Outer side panel of a pool-cleaning robot. It closes the side above the track and limits the swing of two brush arms. Datum: the robot's middle at floor level; x outward, y lengthwise, z up, in mm.

- Chassis: screw faces at x = 288, (y, z) = (±82, 163).
- Roof: meets the panel at x = 313 on a 600 radius arc with its crown at z = 278.
- A hand grip, 140 x 54, passes through at z = 195.
- Track: x = 277 to 309, its top at z = 154.
- Brush arms turn about y = ±137.5, z = 77. Their round ends, of radius 54, lie at x = 314 to 357. Each has a lug at radius 52 to 66 and x = 324.5 to 329. At rest it spans 42° to 54° above the line toward the other axis. It must be free to fall 30° and rise 5°, then stop.
- Bumpers: one screw at each end, at x = 317.5, y = ±211, z = 241, leaning 26° from vertical.
- Sun, chlorine, pool walls.
- 5,000 a year.

I start from the two jobs: a skin that lasts in the sun, and a hard stop for the arms. ASA holds its colour outdoors, and a moulding gives both in one piece.

The skin is 3 mm thick and bulges 45 mm from the roof's seam at mid-length. The double curve stiffens it without ribs.

Below the bulge a flat 3 mm plate stands in the plane of the arms' lugs. Its notches run from 12° to 59° about each arm's axis, which is the lug's rest position plus 30° of fall and 5° of rise. Their corners reach radius 68, and the straight edges between them clear the lug's tip by 0.5 mm.

The chassis screws sit 25 mm behind the seam, so two deep wells take screw and driver. A forked tongue at each end receives the bumper's screw. Those two holes slant against the mould's draw and are drilled afterwards. Behind the plate the bulge's underside is cut away. The ends of that cut, near y = ±117, lean 3.5°, so the mould halves close there without a slide; the notches' own edges are square to the plate.

The part in FreeCAD (millimetres):

```python
"""Side shell. x runs lengthwise from the robot's middle, y up from the floor, z outward from the roof's seam (x = 313 in the brief)."""

import math
import FreeCAD as App
import Part
from FreeCAD import Vector

WALL, DRAFT, FINE = 3, 1, 0.6
SHUT_OFF = 3.5  # the lean of an edge along which the mould's halves slide onto each other
PILOT = 3.4
CLEAR = 4.6
WELL = 10
ARCH_TOP = 278
ARCH_R = 600
SEAM_X, SHELL_Y, SHELL_DEPTH = 313, 200, 45
SHELL_ROWS = [(0, 116), (34, 118), (68, 129), (102, 146), (136, 157), (170, 159), (204, 159)]  # y, lower edge
SKIRT_Z, SKIRT_DEPTH, WAIST_Z, WAIST_W, WAIST_DEPTH = 72, 12, 199, 0.8, 0.4
SHELL_SCREWS_AT = [(-82, 163), (82, 163)]
GRIP_W, GRIP_H, GRIP_Z = 140, 54, 195
BAR_FRONT = 83
CAP_ROWS = [(0.5, [(294, 157), (326, 157), (342, 172), (349, 200), (343, 230), (328, 246), (294, 246)]),
            (56, [(296, 176), (317, 176), (326, 184), (329, 197), (326, 210), (317, 219), (296, 219)]),
            (BAR_FRONT, [(297, 184), (307, 184), (311, 188), (312, 197), (311, 204), (307, 208), (297, 208)])]
CAP_SLOPE = math.atan2(246 - 219, 56 - 0.5)
CAP_SCREW_X, CAP_SCREW_IN = 317.5, 11
TUB_BOSS_X = 288
AXLE_Y = 137.5
AXLE_Z = 77
SWING = 30
DIP = 5
STOP_FROM, STOP_TO = 42, 54  # the arm's lug, in degrees above the line of the axles
UP = Vector(0, 0, 1)


def tan(degrees):
    return math.tan(math.radians(degrees))


def polar(r, degrees):
    return r * math.cos(math.radians(degrees)), r * math.sin(math.radians(degrees))


def outline(corners, z=0, inset=0):
    """The points of a polygon of (x, y) at height z, its sides moved inward by inset."""
    points = [Vector(x, y, 0) for x, y in corners]
    turn = math.copysign(1, sum(a.cross(b).z for a, b in zip(points, points[1:] + points[:1])))
    tips = []
    for k, point in enumerate(points):
        a = (point - points[k - 1]).normalize()
        b = (points[(k + 1) % len(points)] - point).normalize()
        tips.append(point + Vector(0, 0, turn).cross(a + b) * (inset / (1 + a.dot(b))) + Vector(0, 0, z))
    return tips


def polygon_face(points):
    return Part.Face(Part.makePolygon(points + points[:1]))


def oblong(w, h):
    return [(-w / 2, -h / 2), (w / 2, -h / 2), (w / 2, h / 2), (-w / 2, h / 2)]


def both_sides(corners):
    """The polygon of these corners and their mirror images in x."""
    return corners + [(-x, y) for x, y in reversed(corners)]


def drafted(corners, z0, z1, inset=0, draft=DRAFT):
    """A prism that narrows from z0 toward z1."""
    low = outline(corners, z0, inset)
    high = outline(corners, z1, inset + abs(z1 - z0) * tan(draft))
    faces = [polygon_face(low), polygon_face(high)]
    for k in range(len(low)):
        faces.append(polygon_face([low[k - 1], low[k], high[k], high[k - 1]]))
    return Part.Solid(Part.Shell(faces))


def block(x0, x1, y0, y1, z0, z1):
    return Part.makeBox(x1 - x0, y1 - y0, z1 - z0, Vector(x0, y0, z0))


def peg(at, way, d, length, draft=FINE):
    """A boss or core pin, d across at its tip `at`, widening along `way`."""
    return Part.makeCone(d / 2, d / 2 + length * tan(draft), length, at, way)


def arch_z(y, inset=0):
    return ARCH_TOP - ARCH_R + math.sqrt((ARCH_R - inset) ** 2 - y * y)


def pillow(inset):
    """The side shell's bulge: full half ellipses between its lower edge and the arch."""
    rows = [(-y, z) for y, z in reversed(SHELL_ROWS[1:])] + SHELL_ROWS
    sections = []
    for k, (y, low) in enumerate(rows):
        before, after = rows[max(k - 1, 0)], rows[min(k + 1, len(rows) - 1)]
        low += inset * math.hypot(1, (after[1] - before[1]) / (after[0] - before[0]))
        high, depth = arch_z(y, inset), SHELL_DEPTH - 10 * (y / SHELL_Y) ** 2 - inset
        shape = [(1, -0.03), (0.985, 0.28), (0.92, 0.58), (0.78, 0.8), (0.55, 0.93), (0.28, 0.988)]
        shape = shape + [(0, 1)] + [(-u, v) for u, v in reversed(shape)]
        sink = 1 if inset > 0 else 0
        points = [Vector(y, (high + low + u * (high - low)) / 2, v * depth - (sink if v < 0 else 0)) for u, v in shape]
        curve = Part.BSplineCurve()
        curve.interpolate(Points=points, Parameters=[float(i) for i in range(13)])
        sections.append(Part.Wire([curve.toShape(), Part.makeLine(points[-1], points[0])]))
    bulge = Part.makeLoft(sections, True, False, False, 8)
    return bulge.common(drafted(oblong(2 * SHELL_Y, 700), -5 if inset else 0, 60, inset))


def skirt_outline():
    """The plate between the arms; its notches end their swing."""
    notch = [(57, 4), (57, STOP_FROM - SWING), (68, STOP_FROM - SWING), (68, 35), (68, STOP_TO + DIP), (57, STOP_TO + DIP), (57, 70)]
    edge = [(AXLE_Y - x, AXLE_Z + y) for x, y in (polar(*p) for p in notch)]
    return both_sides([(60, SKIRT_Z)] + edge + [(116, 178)])


def under_skirt():
    return drafted(skirt_outline(), SKIRT_DEPTH, -4, -0.2, -SHUT_OFF)


def grip_window():
    """A drafted oblong with conical corners."""
    corner_r = 15
    dx, dy = GRIP_W / 2 - corner_r, GRIP_H / 2 - corner_r
    centres = [(dx, GRIP_Z + dy), (-dx, GRIP_Z + dy), (-dx, GRIP_Z - dy), (dx, GRIP_Z - dy)]
    levels = [(50, corner_r + 0.7), (30, corner_r + 0.7 - 20 * tan(DRAFT))]

    def rim_point(k, degrees, level):
        z, r = level
        x, y = polar(r, degrees)
        return Vector(centres[k % 4][0] + x, centres[k % 4][1] + y, z)

    faces = []
    for level in levels:
        edges = []
        for k in range(4):
            start, middle, end = [rim_point(k, 90 * k + turn, level) for turn in (0, 45, 90)]
            edges.append(Part.Arc(start, middle, end).toShape())
            edges.append(Part.makeLine(end, rim_point(k + 1, 90 * k + 90, level)))
        faces.append(Part.Face(Part.Wire(edges)))
    for k in range(4):
        slant = Part.makeLine(rim_point(k, 90 * k, levels[0]), rim_point(k, 90 * k, levels[1]))
        faces.append(slant.revolve(Vector(centres[k][0], centres[k][1], 0), UP, 90))
        turn = 90 * k + 90
        faces.append(polygon_face([rim_point(k, turn, levels[0]), rim_point(k + 1, turn, levels[0]),
                                   rim_point(k + 1, turn, levels[1]), rim_point(k, turn, levels[1])]))
    return Part.Solid(Part.Shell(faces))


CAP_SCREW_Z = CAP_ROWS[0][1][-1][1] - (CAP_SCREW_IN - CAP_ROWS[0][0]) * math.tan(CAP_SLOPE)
SHELL_HOLES = [(Vector(s * (SHELL_Y + CAP_SCREW_IN - 3 * math.sin(CAP_SLOPE)), CAP_SCREW_Z - 3 * math.cos(CAP_SLOPE), CAP_SCREW_X - SEAM_X),
                Vector(-s * math.sin(CAP_SLOPE), -math.cos(CAP_SLOPE), 0), PILOT, 11) for s in (-1, 1)]


def side_shell_moulding():
    foot, slope = TUB_BOSS_X - SEAM_X, math.tan(CAP_SLOPE)
    top = CAP_SCREW_Z - 3.05 / math.cos(CAP_SLOPE)
    fork = [(-1.5, 0), (17, 0), (15.6, 4), (0.8, 4), (0.8, 6.4), (14.8, 6.4), (13.4, 10.4), (-1.5, 10.4)]
    bulge = pillow(0)
    plate = polygon_face(outline(skirt_outline(), SKIRT_DEPTH)).extrude(Vector(0, 0, WALL))
    shell = bulge.fuse(plate)
    shell = shell.cut(pillow(WALL))
    shell = shell.cut(under_skirt())
    shell = shell.cut(grip_window())
    waist = block(2 - SHELL_Y, SHELL_Y - 2, WAIST_Z - WAIST_W / 2, WAIST_Z + WAIST_W / 2, 20, 60)
    shell = shell.cut(waist.cut(bulge.translated(Vector(0, 0, -WAIST_DEPTH))))  # the fine line from cap to cap
    above = block(-200, 200, 0, 300, 20, 90).cut(pillow(1.5))
    for y, z in SHELL_SCREWS_AT:
        shell = shell.fuse(peg(Vector(y, z, foot), UP, WELL + 4.6, 80).cut(above))
        shell = shell.cut(peg(Vector(y, z, foot + WALL), UP, WELL, 80))
        shell = shell.cut(Part.makeCylinder(CLEAR / 2, 5, Vector(y, z, foot), UP))
    for s in (-1, 1):  # tongues for the bumpers' corner caps
        corners = [(s * (SHELL_Y + run), top - (run - CAP_SCREW_IN) * slope - drop) for run, drop in fork]
        shell = shell.fuse(drafted(corners, 0, 9, draft=FINE))
    return shell.removeSplitter()


shell = side_shell_moulding()
for at, way, d, depth in SHELL_HOLES:
    shell = shell.cut(Part.makeCylinder(d / 2, depth + 3, at - way * 3, way))

result = shell
Part.show(result)
```
